At the outer end of a delta robot's upper arm, two rods hang on a pair of balls. The part wanted here joins the balls' shaft to the arm tube.

- Tube: carbon, 64 mm outside, 2 mm wall. Datum: its axis and its end plane.
- Shaft: 15 mm diameter, 85 mm long, square to the tube. It lies in the tube's end plane, 43 mm off the tube's axis, and carries a ball centre 58 mm either side of the middle.
- The shaft has a dimple in its middle and flats 21 mm either side, all facing away from the tube, for locating and locking it.
- Up to 1000 N along either rod, pushing or pulling.
- The rods swing 40 degrees, so stay within 34 mm of the middle plane.
- Every gram here is accelerated at each pick.
- 300 a year, from a shop without castings.

I mill the elbow from a 6061-T6 block, as a collar for the tube with a lug on one side for the shaft. The shaft lies straight over the tube's end, with 3.4 mm of metal between the two bores, so the lug stays short.

One tilted rod carrying 1000 N alone, on a lever of √(58² + 43²) = 72 mm, twists the tube with 72 N m. On a 42.5 mm deep glued seat that is only 0.3 MPa, and eight rivets back it up.

The lug is 67 mm wide, which gives the shaft a long seat and clears the rods. Three M4 set screws enter from the end: the middle one finds the dimple and the outer two lock on the flats.

To save weight the inside is hollowed to a 4 mm end wall. A 2 mm vent lets air out while the tube is pushed into the glue.

The part in CadQuery (millimetres):

```python
"""Elbow. x = 0 is its own end face, and the tube's end plane is x = 12.5; the collar points to +x along the tube's axis, the lug to +y."""

import math
import cadquery as cq

LUG_H = 43                      # elbow balls above the tube's axis
LEAD_IN = 0.5
CHAMFER = 1
BOND = 0.2                      # glue gap, on the diameter
COLLAR_D = 69
TUBE_D = 64
TUBE_WALL = 2
HOLLOW_D = 56
ELBOW_END_WALL = 4
RIVET_HOLE = 4.1
RIVET_PITCH = 21
RIVET_EDGE = 11
RIVET_FLAT, RIVET_FLAT_R, RIVET_SINK, SIDE_RIVET_SINK = 9, 2, 0.8, 0.4
ELBOW_ROWS = (150, 210)
ELBOW_SIDE_ROWS = (90, 270)
ELBOW_W, ELBOW_L, LUG_R, LUG_BLEND, LUG_SLOPE, VENT_D = 67, 55, 12.5, 15, 35, 2
ELBOW_RIVETS = [ELBOW_L - RIVET_EDGE - RIVET_PITCH * i for i in range(2)]
CROSS_D = 15
SET_PITCH = 21


def polar(radius, angle):
    return radius * math.cos(math.radians(angle)), radius * math.sin(math.radians(angle))


def bored(d, depth, both_ends=False):
    """The room of a bore that goes down from z = 0, with a lead-in at its mouth."""
    r = d / 2
    far = [(r, LEAD_IN - depth), (r + LEAD_IN, -depth)] if both_ends else [(r, -depth)]
    return (
        cq.Workplane("XZ")
        .polyline([(0, 0), (r + LEAD_IN, 0), (r, -LEAD_IN), *far, (0, -depth)])
        .close()
        .revolve(360, (0, 0, 0), (0, 1, 0))
    )


def rivet_seat():
    """The room of a rivet's square seat, whose floor is z = 0, and of its hole."""
    hole = cq.Workplane("XY").circle(RIVET_HOLE / 2).extrude(-2 * TUBE_WALL)
    return (
        cq.Workplane("XY")
        .rect(RIVET_FLAT, RIVET_FLAT)
        .extrude(2 * RIVET_SINK)
        .edges("|Z")
        .fillet(RIVET_FLAT_R)
        .union(hole)
    )


def on_collar(x, row, radius):
    """A place on a collar that lies along X: Z points outward, row degrees from Y."""
    return cq.Location((x, 0, 0), (1, 0, 0), row - 90) * cq.Location((0, 0, radius))


SET_FLATS = (-SET_PITCH, SET_PITCH)
SET_SCREWS = sorted((0, *SET_FLATS))
ELBOW_RIVET_PLACES = [on_collar(x, row, COLLAR_D / 2 - RIVET_SINK) for row in ELBOW_ROWS for x in ELBOW_RIVETS]
SIDE_RIVET_PLACES = [on_collar(x, row, ELBOW_W / 2 - SIDE_RIVET_SINK) for row in ELBOW_SIDE_ROWS for x in ELBOW_RIVETS]

r, inner, top = COLLAR_D / 2, 2 * LUG_R, LUG_H + LUG_R

# Collar, blend and lug, turned about the tube's axis
blend_x, blend_y = polar(LUG_BLEND, 225)
elbow = (
    cq.Workplane("XY")
    .moveTo(0, 0)
    .lineTo(ELBOW_L, 0)
    .lineTo(ELBOW_L, r - CHAMFER)
    .lineTo(ELBOW_L - CHAMFER, r)
    .lineTo(inner + LUG_BLEND, r)
    .threePointArc(
        (inner + LUG_BLEND + blend_x, r + LUG_BLEND + blend_y),
        (inner, r + LUG_BLEND),
    )
    .lineTo(inner, 2 * top)
    .lineTo(0, 2 * top)
    .close()
    .revolve(360, (0, 0, 0), (1, 0, 0))
)
elbow = elbow.intersect(
    cq.Workplane("XY").box(ELBOW_L, 2 * (top + 1), ELBOW_W, centered=(False, True, True))
)
below = (
    cq.Workplane("YZ")
    .center(-r, 0)
    .rect(2 * r, 4 * r)
    .extrude(ELBOW_L)
    .cut(cq.Workplane("YZ").circle(r).extrude(ELBOW_L))
)
elbow = elbow.cut(below)

# The lug's round back
crest = cq.Vector(LUG_R, LUG_H) + cq.Vector(*polar(LUG_R, LUG_SLOPE))
run_out = crest + cq.Vector(*polar(LUG_R / 2, LUG_SLOPE - 90))
back = (
    cq.Workplane("XY")
    .moveTo(0, LUG_H)
    .threePointArc((LUG_R, top), (crest.x, crest.y))
    .lineTo(run_out.x, run_out.y)
    .lineTo(run_out.x, top + 2)
    .lineTo(-1, top + 2)
    .lineTo(-1, LUG_H)
    .close()
    .extrude(ELBOW_W, both=True)
)
elbow = elbow.cut(back)

tube_bore = (
    bored(TUBE_D + BOND, ELBOW_L - LUG_R)
    .rotate((0, 0, 0), (0, 1, 0), 90)
    .translate((ELBOW_L, 0, 0))
)
mouth = cq.Workplane("YZ", origin=(ELBOW_L, 0, 0))
elbow = (
    elbow.cut(tube_bore)
    .cut(mouth.circle(HOLLOW_D / 2).extrude(ELBOW_END_WALL - ELBOW_L))
    .cut(mouth.circle(VENT_D / 2).extrude(-ELBOW_L))
    .cut(bored(CROSS_D, ELBOW_W, both_ends=True).translate((LUG_R, LUG_H, ELBOW_W / 2)))
)
elbow = elbow.cut(
    cq.Workplane("YZ")
    .pushPoints([(LUG_H, z) for z in SET_SCREWS])
    .circle(4 / 2)
    .extrude(LUG_R, both=True)
)
seat = rivet_seat().val()
for place in ELBOW_RIVET_PLACES + SIDE_RIVET_PLACES:
    elbow = elbow.cut(cq.Workplane(obj=seat.moved(place)))

result = elbow
```
